On this quadcopter a satellite receiver with a compass stands on a thin mast, clear of the motor currents. Your part joins the two.

The mast is a plain 4 mm laminate rod. Call its top end zero. The receiver is a puck, 46 mm across and 27 g, with a flat underside that must lie square to the rod at +3 mm. It is held by foam tape 1 mm thick. The upper 30 mm of the rod is free for your part.

A hard landing puts 3.4 N on the joint, and the cable may tug at the puck's rim. Nothing near the compass may be magnetic. It lives outdoors, and we make 500 a year.

Aluminium 6061-T6 does not disturb a compass, and a round part comes off the lathe complete from bar.

The rod goes into a blind socket, 4.1 mm in diameter and 10 mm deep, with room for glue. That gives about 125 mm² of bond. The depth also keeps the puck square, since the socket is two and a half times as long as it is wide.

Above the socket 2 mm of metal remains. With 1 mm of tape it puts the puck's underside at +3 mm.

The tape sits on a disc 24 mm across and 1.5 mm thick, about half the puck's width, which gives 450 mm² against tugs at the rim. Below the disc the neck is 7 mm in diameter, a wall of about 1.5 mm round the socket.

The model, in CadQuery:

```python
"""Mast cup. The neck's lower end is at z = 0, so the rod's top end, the brief's zero, lies at z = 10."""

import cadquery as cq

BOND = 0.05
EDGE = 0.3  # chamfer round the outside of the neck's lower end
MAST_D = 4
MAST_SOCKET = 10
CUP_D, CUP_T, CUP_NECK, CUP_H = 24, 1.5, 7, 12

bore, under = MAST_D / 2 + BOND, CUP_H - CUP_T

# Radius and height of each corner of the cup
cup = (
    cq.Workplane("XZ")
    .polyline([
        (bore, 0), (CUP_NECK / 2 - EDGE, 0), (CUP_NECK / 2, EDGE), (CUP_NECK / 2, under), (CUP_D / 2, under), (CUP_D / 2, CUP_H),
        (0, CUP_H), (0, MAST_SOCKET), (bore, MAST_SOCKET),
    ])
    .close()
    .revolve(360, (0, 0, 0), (0, 1, 0))
)

result = cup
```
